- Holds a safety laser scanner on the front of a machine's post, about 260 mm above the floor.
- Datum: on the scanner's back, midway across and 75 above its foot; y is up.
- Scanner: 1.2 kg, 100 wide, 141 high (y = -75 to 66) and 112 deep. Its only threads are two M4, 9 deep, in its back at x = ±30, y = 40. Its 7 mm cable leaves the back at x = 0, y = 40.
- Post: flat 2 mm sheet with four M5 threads at x = ±60, y = ±54, and a 16 mm cable hole behind the scanner's.
- The scanner must come off from the front, without opening the post.
- Dust, wet wiping, the odd knock from a shoe. 40 a year.

The scanner's threads face the post, and it must still come off from the front. So the plate is screwed to the scanner first, and then both go onto the post.

Two countersunk M4 holes open to the rear. The countersinks are 2.35 deep in 3 mm sheet and take the heads whole, so the plate lies flat on the post. An M4 x 10 screw leaves about 7 mm in the scanner.

Four ears, 24 wide, carry the M5 holes out to x = ±60. The button heads then clear the scanner's sides by 5 mm, room for a key. The body between them is 104 x 130, just wider than the scanner. A 16 mm hole passes the cable in line with the post's.

At 12 N the weight is no issue. The 3 mm is there for the countersinks and for knocks.

It is laser cut from 304, countersunk and painted black.

The part in CadQuery (millimetres):

```python
"""Scanner plate. Its rear face, on the post, is z = 0; the scanner's back lies on z = 3."""

import cadquery as cq

SCANNER_W = 100
SCANNER_EARS = (60, 54)
SCANNER_PLATE_T = 3
SCANNER_SCREWS, SCANNER_CABLE_HOLE = (30, 40), 16
CLEAR = {3: 3.4, 4: 4.5, 5: 5.5, 6: 6.6, 8: 9, 10: 11, 12: 13.5}


def scanner_screw_places():
    return [(k * SCANNER_SCREWS[0], SCANNER_SCREWS[1]) for k in (-1, 1)]


x, y = SCANNER_EARS
plate = (
    cq.Workplane("XY")
    .rect(SCANNER_W + 4, 2 * y)
    .extrude(SCANNER_PLATE_T)
    .pushPoints([(0, y), (0, -y)])
    .slot2D(2 * x + 24, 24)
    .extrude(SCANNER_PLATE_T)
    .faces(">Z")
    .workplane(origin=(0, 0, 0))
    .rarray(2 * x, 2 * y, 2, 2)
    .hole(CLEAR[5])
    .pushPoints([(0, SCANNER_SCREWS[1])])
    .hole(SCANNER_CABLE_HOLE)
)

# The screws are sunk into the rear face, where the workplane's y points down
plate = (
    plate.faces("<Z")
    .workplane(origin=(0, 0, 0))
    .pushPoints([(px, -py) for px, py in scanner_screw_places()])
    .cskHole(CLEAR[4], 9.2, 90)
)

result = plate
```
